Each wheel of a toy has free rollers on its rim. This piece closes the outer row of rollers and is the wheel's visible face.

Datum: the plane of the roller pins, z outward. Four 1.5 × 24 mm steel pins lie in it, tangent at 18.5 mm from the axis, at 45°, 135° and so on. Their rollers are 20 mm long and 13 mm across, and roll on a 25 mm radius. The wheel's core meets this piece at z = 0 in four shoes at 0°, 90° and so on. Each shoe has a radial slot 20 mm from the axis, 1.9 mm wide, 2.2 long and 4.3 deep. The core's middle is a cup 20.4 mm across with its floor at z = −4.9. A 2.3 mm screw, with a head 4.4 mm across, passes this floor on the axis and holds the wheel on its axle.

A roller carries 2 N in play, and up to 30 N from a hand. 800,000 a year.

I treat it as a lid with four arms, moulded in ABS and parted at the pin plane. Half grooves 1.56 mm wide then form in the core and trap the pins without slides.

The web is 1.4 mm thick. A tapered rib along each arm, about 2 mm high, stiffens it against a roller that pushes outward. The shoes end at a radius of 24.2 mm, 0.8 mm inside the tread, and the pockets leave at least 0.3 mm at each roller's end.

Four pegs, 1.94 mm across and 3 mm long, grip the slots' flanks by 0.04 mm. The slots' length takes up the difference in shrinkage. The pegs hold the piece only until the wheel is fitted. Then the axle's screw clamps it: a middle post reaches down to the cup's floor, with a well for the head and 1.3 mm under it. Ten small recesses decorate the hub. A 30 N pull on one roller has to be tested.

The model, in build123d:

```python
"""Outer hub. z = 0 is the plane of the outer row's pins."""

import math
from build123d import *

ADD, CUT = Mode.ADD, Mode.SUBTRACT
DRAFT = 0.8
WALL = 1.4
RIB = 1.3
PILOT = 1.9
CLEAR = 2.6
PEG_TIGHT = 0.04
WHEEL_R = 25
ROW = 6.5
ROLLER_R = 6.5
ROLLER_L = 20
ROLLER_PIN = (1.5, 24)
ROLLER_AT = WHEEL_R - ROLLER_R
SHOE_R, SHOE_H, SHOE_HOLE = 24.3, 4.3, 20
SHOE_RIM = 20.6
HUB_R, RECESSES = 11.4, 10
WHEEL_SEAT = 0


def polar(at, length, angle):
    return at[0] + length * math.cos(math.radians(angle)), at[1] + length * math.sin(math.radians(angle))


def pad(sketch, z0, z1, mode=ADD, draft=DRAFT, on=Plane.XY):
    """Extrudes a sketch from z0 to z1 in the part being built; it narrows on the way by the draft."""
    add(prisms(sketch, z0, z1, draft, on), mode=mode)


def prisms(sketch, z0, z1, draft=DRAFT, on=Plane.XY):
    way = Vector(0, 0, abs(z1 - z0))
    top = lambda wire: Pos(way) * wire.offset_2d(-way.Z * math.tan(math.radians(draft)), Kind.INTERSECTION)
    solids = [Solid.make_loft([face.outer_wire(), top(face.outer_wire())], True) if draft else Solid.extrude(face, way) for face in sketch.faces()]
    return [on * (Pos(0, 0, z0) * (s if z1 > z0 else s.mirror(Plane.XY))) for s in solids]


def post(d, z0, z1, at=((0, 0),), mode=ADD, draft=DRAFT, on=Plane.XY):
    """Bosses or holes, d across at z0; they narrow toward z1 by the draft."""
    add(cones(d, z0, z1, at, draft, on), mode=mode)


def cones(d, z0, z1, at=((0, 0),), draft=DRAFT, on=Plane.XY):
    h = abs(z1 - z0)
    planes = [Plane((x, y, z0), x_dir=(0.6, 0.8, 0), z_dir=(0, 0, z1 - z0)) for x, y in at]
    return [on * (Solid.make_cone(d / 2, d / 2 - h * math.tan(math.radians(draft)), h, p) if draft else Solid.make_cylinder(d / 2, h, p)) for p in planes]


def turned(profile, on=Plane.XY, seam=37):
    """A solid of revolution through the points (r, z)."""
    face = Face(Wire.make_polygon([(*polar((0, 0), r, seam), z) for r, z in profile]))
    return on * Solid.revolve(face, 360, Axis.Z)


def oblong(w, h, at=((0, 0),), radius=0, turn=0):
    with BuildSketch() as s:
        with Locations(*at):
            RectangleRounded(w, h, radius, rotation=turn) if radius else Rectangle(w, h, rotation=turn)
    return s.sketch


def spaced(count, radius, start=0):
    return [polar((0, 0), radius, start + 360 * k / count) for k in range(count)]


def roller_pockets():
    """Room for four rollers between the spokes."""
    half, neck = ROLLER_L / 2 + 0.4, ROLLER_AT - 4.9
    with BuildSketch() as pocket:
        with BuildLine():
            ThreePointArc((neck, -half), (HUB_R + 0.2, 0), (neck, half))
            Polyline((neck, half), (30, half), (30, -half), (neck, -half))
        make_face()
    return [Rot(0, 0, 45 + 90 * k) * prisms(pocket.sketch, SHOE_H + 1, -1, 1)[0] for k in range(4)]


def spider(inside):
    """Four spokes from their pin plane up, each ending in a shoe that is rounded off along the tread."""
    tread = [(SHOE_R - 0.1, 0), (SHOE_R - 0.25, 1.8), (SHOE_R - 0.7, 3.4), (SHOE_R - 1.4, SHOE_H)]
    return turned([*tread, *inside], seam=45).cut(*roller_pockets())


def pin_seats():
    """Half grooves for the roller pins, and dimples under the studs that the notches leave, at the pin plane."""
    d, length = ROLLER_PIN
    seats = [Rot(0, 0, 45 + 90 * k) * Solid.make_cylinder(d / 2 + 0.03, length + 0.3, Plane((ROLLER_AT, -length / 2 - 0.15, 0), z_dir=(0, 1, 0))) for k in range(4)]
    return seats + [Rot(0, 0, 90 * k + a) * Solid.make_box(2, 1.5, 1.6, Plane((SHOE_R - 0.7, -0.75, -0.8))) for k in range(4) for a in (-5.5, 5.5)]


def stud_notches(angles=(-11, 0, 11)):
    return [Rot(0, 0, 90 * k + a) * Solid.make_box(3, 2, 3, Plane((SHOE_R - 1.7, -1, 2))) for k in range(4) for a in angles]


def hub_layer(web, notches):
    add(spider([(SHOE_RIM + 0.3, SHOE_H), (SHOE_RIM, web), (0, web), (0, 0)]))
    add(pin_seats() + stud_notches(notches), mode=CUT)


HUB_FLOOR = WHEEL_SEAT + 1.6

with BuildPart() as hub:
    hub_layer(WALL, (-11, 0, 11))
    rib = Solid.make_loft([Wire.make_polygon([(r, -w, 1.2), (r, w, 1.2), (r, top, h), (r, -top, h)]) for r, w, top, h in ((8.6, 4.4, 1.3, 3.5), (15.5, 2.1, 0.7, 3.3), (21.4, 2, 0.5, 3.6))], True)
    with PolarLocations(0, 4):
        add(rib)
    add(turned([(0, 1), (9.7, 1), (9.4, 3.7), (9, 4), (8.3, 4), (7.8, 2.8), (3.9, 2.8), (3.7, 4), (3.3, 4.2), (0, 4.2)]))
    for k in range(RECESSES):
        pad(oblong(2.6, 2.1, [(5.7, 0)], 0.5), 3, 1, CUT, 0, Plane(Rot(0, 0, 360 * k / RECESSES)))
    # Screw well and pegs
    post(7.2, 0, HUB_FLOOR - ROW)
    post(4.7, HUB_FLOOR - ROW + RIB, 5, mode=CUT, draft=-0.5)
    post(CLEAR, HUB_FLOOR - ROW, 0, mode=CUT, draft=0)
    post(PILOT + PEG_TIGHT, 0, -3, spaced(4, SHOE_HOLE), draft=0.5)

result = hub.part
```
